- Upright on the hinged side of a vanity door 477 high and 17 thick. Two per cabinet, 4,000 a year.
- Datum: middle of the hinged edge, at the door's back face; x up, y into the door, z to the front.
- Hinge cups 35 across and 11.5 deep at x ±160, y 23.5. Each has two 3.5 x 16 screws, 24 above and below its centre, at y 29.5, through 2.5 mm wings.
- Turning axis at y 8.8, z 8.6; the door opens 105 degrees.
- A drawer front stands at y -3, flush with the door. Cabinet rails lie at z -3 behind the door's top and bottom.
- Door panel 6 thick, z 6 to 12, edge at y 37.5. Cross rails have 6 mm tenons to y 37.1.
- Door about 1.2 kg. Steam, wet hands, paint.

Two edges of this piece swing close to their neighbours. The back corner lies 12.3 from the axis and would strike the cabinet's rails by 0.7. A 2 mm chamfer brings it to 11.0 and clears them by 0.6. The front corner, at 12.2, would catch the drawer front, 11.8 away. With a 1 mm chamfer it passes at 11.5.

Beech holds the hinge screws in a narrow strip: 45 wide, 17 thick, the door's full height. The cup bores are 12.5 deep and leave 4.5 under the face.

One groove, 8 deep and 6.2 wide, takes both the panel and the tenons, so a single slot cutter does it. The cup bores cut 4 mm into this groove, and the panel's edge must be relieved there.

The door is painted after gluing, with the bores masked.

The part in OpenSCAD (millimetres):

```openscad
// Hinge stile. The origin is the middle of its back face: y here is the brief's y less 22.5.

$fn = 96;

BREAK = 1;  // chamfer round the front face
PLAY = 0.2;  // in the width of the groove
FRONT_T = 17;
DRAWER_H = 157;
GAP = 3;
FRAME = 45;
RECESS = 5;
PANEL_T = 6;
GROOVE = 8;
HEEL = 2;  // chamfer behind a door's hinged edge
SPARE = 1;  // a hole is this much deeper than what goes into it
PILOT = [[3.5, 2.5], [4, 2.8]];
HINGE_SCREW = [3.5, 16];
CUP_D = 35;
CUP_H = 11.5;
CUP_RIM = 6;
CUP_WING = 2.5;
CUP_SCREWS = 48;
CUP_SCREWS_IN = 6;
SIDES = [-1, 1];
DOOR_H = 3 * DRAWER_H + 2 * GAP;
HINGE_RISE = DRAWER_H + GAP;  // hinges from the middle of the door
GROOVE_Z = FRONT_T - RECESS - PANEL_T / 2;
CUP_Y = CUP_RIM + CUP_D / 2 - FRAME / 2;  // from the middle of the stile
eps = 0.01;

function pair(middle, pitch) = [middle - pitch / 2, middle + pitch / 2];

// Radius and depth of the pilot hole for a screw whose head stands grip over the wood.
// The depth is in whole millimetres; a half rounds down.
function pilot(screw, grip) =
    [lookup(screw[0], PILOT) / 2, ceil(screw[1] - grip + SPARE - 0.5)];

// A frame member along x, with the panel's groove in its +y edge.
module make_stile(length) {
    difference() {
        hull() {
            translate([-length / 2, -FRAME / 2, 0])
                cube([length, FRAME, FRONT_T - BREAK]);
            translate([-length / 2 + BREAK, -FRAME / 2 + BREAK, 0])
                cube([length - 2 * BREAK, FRAME - 2 * BREAK, FRONT_T]);
        }
        translate([0, FRAME / 2, GROOVE_Z])
            cube([length + 2 * eps, 2 * GROOVE, PANEL_T + PLAY], center = true);
    }
}

module stile() {
    difference() {
        make_stile(DOOR_H);
        translate([0, -FRAME / 2, 0])
            rotate([90, 0, 90])
                linear_extrude(DOOR_H + 2 * eps, center = true)
                    polygon([[-eps, -eps], [HEEL + eps, -eps], [-eps, HEEL + eps]]);
    }
}

module cups() {
    for (s = SIDES)
        translate([s * HINGE_RISE, CUP_Y, -eps])
            cylinder(d = CUP_D, h = CUP_H + SPARE + eps);
}

module pilots() {
    hole = pilot(HINGE_SCREW, CUP_WING);
    for (s = SIDES, x = pair(s * HINGE_RISE, CUP_SCREWS))
        translate([x, CUP_Y + CUP_SCREWS_IN, -eps])
            cylinder(r = hole[0], h = hole[1] + eps);
}

difference() {
    stile();
    cups();
    pilots();
}
```
